In a sprung castor, a crank pulls on an eye that squeezes a stack of springs. This pin joins crank and eye.

What it meets, measured from the middle of the joint:
- The eye, with a wrapped bush of 25 mm bore, 20 long.
- The crank's two cheeks, bored 25, from 10.5 to 15 mm on each side. One bore has a 0.8 mm chamfer at its outer edge.
- A fork outside them, whose inner faces are 36.2 mm apart. It stays beside the pin at all times.

What it bears: 34 kN with the vehicle laden and 51 kN at the end of the travel, while the eye swings through 11.8 degrees.

There is no room for a head, clip or screw. Dust gets in. The yearly need is 120.

The fork is already there on both sides, so it can hold the pin in, and the pin becomes a plain cylinder. At 35.5 mm long it floats 0.7 mm between the fork's faces and cannot leave the cheeks.

It sticks out of the crank by 2.75 mm on each side. Its 1 mm end chamfers therefore stay outside the cheeks wherever it floats, and the narrow bores keep their full bearing width.

At 51 kN the pin bends over the 20 mm bush with about 198 N m, and 198,000 / 1,534 mm³ = 129 MPa. The shear is 52 MPa. The cheeks press harder, about 276 MPa at the chamfered one, and the bush wants a smooth surface. So I turn the pin from 42CrMo4, harden it and grind it to 24.97 mm, which leaves 0.03 mm of play in the 25 mm bores.

The model, in CadQuery:

```python
"""Eye pin. It lies in the crank's cheeks, and the fork shuts it in at both ends."""

import cadquery as cq

EYE_BUSH = (25, 28, 20)
EYE_PIN_L = 35.5

EYE_PIN_FIT = EYE_BUSH[0] - 0.03

pin = (
    cq.Workplane("XY")
    .circle(EYE_PIN_FIT / 2)
    .extrude(EYE_PIN_L / 2, both=True)
    .faces("|Z")
    .edges()
    .chamfer(1)
)

result = pin
```
